One end of a small Stirling engine's crankshaft is carried by this upright, which stands on a 1 mm stainless plate that must stay airtight. Measured from the bracket's outer face and the plate's top, the shaft's axis is 50 mm up, and a bearing cup with a 3.52 mm shank and a 5.5 mm flange goes in there from the inner side. The plate has two 2.25 mm holes, 5.6 mm inward and 16 mm apart, centred under the shaft. A cylinder seat 19.4 mm across stands 15 mm inward on the same centreline. A 4 N sideways knock on the wheel's rim pushes the cup outward with about 6 N, and at assembly the top must spring out 1.5 mm and return. 30,000 are needed a year.

I bend it from 1.5 mm 304 stainless, which welds to the plate and springs. A progressive die pierces, half-shears, bends and parts it.

Screws would open leaks, so two 2.2 mm pegs are pushed 0.5 mm out of the foot. They drop into the plate's holes and are welded from below. The foot is 21 mm wide and 8.2 mm long, hollowed to R10 about the cylinder's axis, which clears the seat by 0.3 mm.

The bend has an inside radius of one thickness. The arm bows out to one side and carries a long slot that starts 1.5 mm above the bend. That is one thickness where two are usual, so bending can pull its lower edge out of shape, and the neck beside its outer corner is only 1.3 mm wide. Before the die is made, the slot's lower end should go up 1.5 mm along the same curves, which also widens the neck to 1.6 mm. At the top a 6.4 mm eye backs the whole flange. Its 3.5 mm hole is reamed for a press fit and chamfered on the inner side, where the cup enters.

Springing it 1.5 mm takes an estimated 190 MPa, close to yield, so that needs a trial.

The model, in FreeCAD:

```python
"""Right bracket."""

import FreeCAD as App
import Part
from FreeCAD import Vector

SHAFT_H = 50
RIGHT_REACH = 15
BRACKET_T, BEND_R = 1.5, 1.5                # the arms keep the points in their cups against a 4 N knock on the rim
FOOT_W, FOOT_L, FOOT_ARC_R, TOE_R = 21, 8.2, 10, 0.8
EYE_D = 6.4
BACK_CROWN, BACK_TOP = (19.7, 23), 51       # outer edge of the arm
BELLY_CROWN, BELLY_TOP, BELLY_END = (8.5, 28), 47.5, 3.2
SLOT_BOTTOM, SLOT_TOP = 4.5, 32.2           # the slot starts one thickness above the bend
SLOT_INNER = (0, 11.7, 11.4)                # y at the bottom, at the crown and at the top
SLOT_OUTER = (10.3, 16.1, 14.5)
SLOT_R, SLOT_TOP_R = 1, 1.4
PEG_IN, PEG_PITCH, PEG_D = 5.6, 16, 2.2     # two half-sheared pegs a foot, which leave round marks on top
PEG_H = 0.5
CUP_D = 3.5
BREAK = 0.2
BEND_H = BEND_R + BRACKET_T

X_AXIS = Vector(1, 0, 0)


def plate(curves):
    """A plate with its outer face at x = 0, from the curves of its outline."""
    outline = Part.Wire([curve.toShape() for curve in curves])
    return Part.Face(outline).extrude(Vector(-BRACKET_T, 0, 0))


def corner_edges(shape):
    """The edges that run through the thickness of a plate."""
    return [e for e in shape.Edges if e.BoundBox.XLength > BRACKET_T / 2]


def bracket_arm():
    """The upright part of a bracket, above its bend."""
    inner_bottom = Vector(0, SLOT_INNER[0], SLOT_BOTTOM)
    inner_top = Vector(0, SLOT_INNER[2], SLOT_TOP)
    outer_top = Vector(0, SLOT_OUTER[2], SLOT_TOP)
    outer_bottom = Vector(0, SLOT_OUTER[0], SLOT_BOTTOM)
    slot = plate([
        Part.Arc(inner_bottom, Vector(0, SLOT_INNER[1], BELLY_CROWN[1]), inner_top),
        Part.LineSegment(inner_top, outer_top),
        Part.Arc(outer_top, Vector(0, SLOT_OUTER[1], BACK_CROWN[1]), outer_bottom),
        Part.LineSegment(outer_bottom, inner_bottom),
    ])
    top = [e for e in corner_edges(slot) if e.CenterOfMass.z > SLOT_TOP - 0.01]
    slot = slot.makeFillet(SLOT_TOP_R, top)
    bottom = [e for e in corner_edges(slot) if e.CenterOfMass.z < SLOT_BOTTOM + 0.01]
    slot = slot.makeFillet(SLOT_R, bottom)

    # the seam of the eye points into the arm, clear of the fillets
    eye = Part.makeCylinder(EYE_D / 2, BRACKET_T, Vector(-BRACKET_T, 0, SHAFT_H), X_AXIS)
    eye.rotate(Vector(0, 0, SHAFT_H), X_AXIS, -135)

    back_bottom = Vector(0, FOOT_W / 2, BEND_H)
    back_top = Vector(0, 0, BACK_TOP)
    belly_top = Vector(0, 0, BELLY_TOP)
    belly_end = Vector(0, -FOOT_W / 2, BELLY_END)
    belly_bottom = Vector(0, -FOOT_W / 2, BEND_H)
    arm = plate([
        Part.Arc(back_bottom, Vector(0, *BACK_CROWN), back_top),
        Part.LineSegment(back_top, belly_top),
        Part.Arc(belly_top, Vector(0, *BELLY_CROWN), belly_end),
        Part.LineSegment(belly_end, belly_bottom),
        Part.LineSegment(belly_bottom, back_bottom),
    ])
    arm = arm.fuse(eye).removeSplitter()
    neck = [e for e in corner_edges(arm) if e.CenterOfMass.y > 0 and e.CenterOfMass.z > SLOT_TOP]
    return arm.makeFillet(SLOT_R, neck).cut(slot)


def bracket_foot():
    """The flat part of the foot, hollowed to clear the cylinder seat; the arm's outer face is x = 0."""
    seat = Part.makeCylinder(FOOT_ARC_R, BRACKET_T, Vector(-RIGHT_REACH, 0, BRACKET_T), Vector(0, 0, -1))
    foot = Part.makeBox(FOOT_L - BEND_H, FOOT_W, BRACKET_T, Vector(-FOOT_L, -FOOT_W / 2, 0)).cut(seat)
    toes = [
        e for e in foot.Edges
        if e.BoundBox.ZLength > BRACKET_T / 2 and e.CenterOfMass.x < -FOOT_L + 0.01
    ]
    return foot.makeFillet(TOE_R, toes)


cup = Part.makeCylinder(CUP_D / 2, BRACKET_T, Vector(-BRACKET_T, 0, SHAFT_H), X_AXIS)
cup_break = Part.makeCone(CUP_D / 2 + BREAK, CUP_D / 2, BREAK, Vector(-BRACKET_T, 0, SHAFT_H), X_AXIS)
arm = bracket_arm().cut(cup).cut(cup_break)

bend_start = Vector(-BEND_H, -FOOT_W / 2, BEND_H)
bend = (
    Part.makeBox(BEND_H, FOOT_W, BEND_H, Vector(-BEND_H, -FOOT_W / 2, 0))
    .common(Part.makeCylinder(BEND_H, FOOT_W, bend_start, Vector(0, 1, 0)))
    .cut(Part.makeCylinder(BEND_R, FOOT_W, bend_start, Vector(0, 1, 0)))
)

pegs = [
    Part.makeCylinder(PEG_D / 2, PEG_H, Vector(-PEG_IN, y, -PEG_H))
    for y in (-PEG_PITCH / 2, PEG_PITCH / 2)
]

result = arm.fuse(bend).fuse(bracket_foot())
for peg in pegs:
    result = result.fuse(peg).cut(peg.translated(Vector(0, 0, BRACKET_T)))

Part.show(result)
```
